Five upright gas pipes, 19.05 mm in diameter, stand round a reactor, and each is to be steadied at two heights from the vessel's stainless jacket, which takes 60 stays a year. The jacket's outer radius is 821 mm and the pipe's axis stands at 1,095 mm from the same centre; at the tighter of the two heights, lagged pipework lies 9.5 mm below the stay's middle and clamps 20 mm above it. A pipe with its valves and lagging weighs about 4 kg and is carried elsewhere, but it must be held on all sides, be free to grow upward by about 1 mm as it warms to 70 °C, and come away outward for service.

The pipe has to leave outward and yet be held all round, so the stay is a fork that one screw closes. It is cut from 12 mm 304L plate, which welds to the stainless jacket and passes the lagged pipework below it with 3.5 mm to spare. The root is cut to the jacket's radius.

The slot is 19.4 mm wide, so the pipe has 0.35 mm of play and can slide upward. An M6 screw crosses the mouth 12.7 mm beyond the pipe's axis; its shank stands as close to the pipe as the slot's sides do.

The near prong is tapped and the far one has a clearance hole of 6.6 mm. The screw's head therefore tightens on the near prong alone, and can't draw the fork together and grip the pipe. For this the screw must be threaded up to its head, as an ISO 4017 M6 x 35 is: an ISO 4762 cap screw of that length has at least 6 mm of plain shank there, which would jam in the tapped prong before the head is home.

At 36 mm overall width each prong keeps 8.3 mm beside the slot. With no weight to carry, that is ample.

The model, in build123d:

```python
"""Riser stay. A fork, closed by a screw that is tightened on its near prong: it holds the riser on all sides, and lets it grow upward."""

from build123d import *

BORE_R, WALL, WATER_GAP, JACKET = 780, 12, 23, 6  # the wall bears vacuum and the water's safety valve together, 5.5 bar from outside
JACKET_R = BORE_R + WALL + WATER_GAP + JACKET
RISER_U = 1095
RISER_D = 19.05
RISER_STAY_W = 36
RISER_STAY_T = 12
RISER_PLAY = 0.35
STAY_SCREW_U, RISER_STAY_END_U = RISER_U + (RISER_D + RISER_PLAY + 6) / 2, RISER_U + 22
CLEAR = {4: 4.5, 6: 6.6, 8: 9, 10: 11, 12: 13.5, 16: 17.5, 20: 22}


def pin(d, at, along, long):
    """A round boss, or the room of a hole."""
    return Solid.make_cylinder(d / 2, long, Plane(at, z_dir=along))


STAY_HOLES = [(d, (STAY_SCREW_U, side * RISER_STAY_W / 2, RISER_STAY_T / 2), (0, -side, 0)) for d, side in ((6, 1), (CLEAR[6], -1))]

with BuildPart() as stay:
    with BuildSketch():
        Rectangle(RISER_STAY_END_U, RISER_STAY_W, align=(Align.MIN, Align.CENTER))
        Circle(JACKET_R, mode=Mode.SUBTRACT)
        with Locations((RISER_STAY_END_U, 0)):
            SlotCenterToCenter(2 * (RISER_STAY_END_U - RISER_U), RISER_D + RISER_PLAY, mode=Mode.SUBTRACT)
    extrude(amount=RISER_STAY_T)
    add([pin(*hole, RISER_STAY_W / 2) for hole in STAY_HOLES], mode=Mode.SUBTRACT)

result = stay.part
```
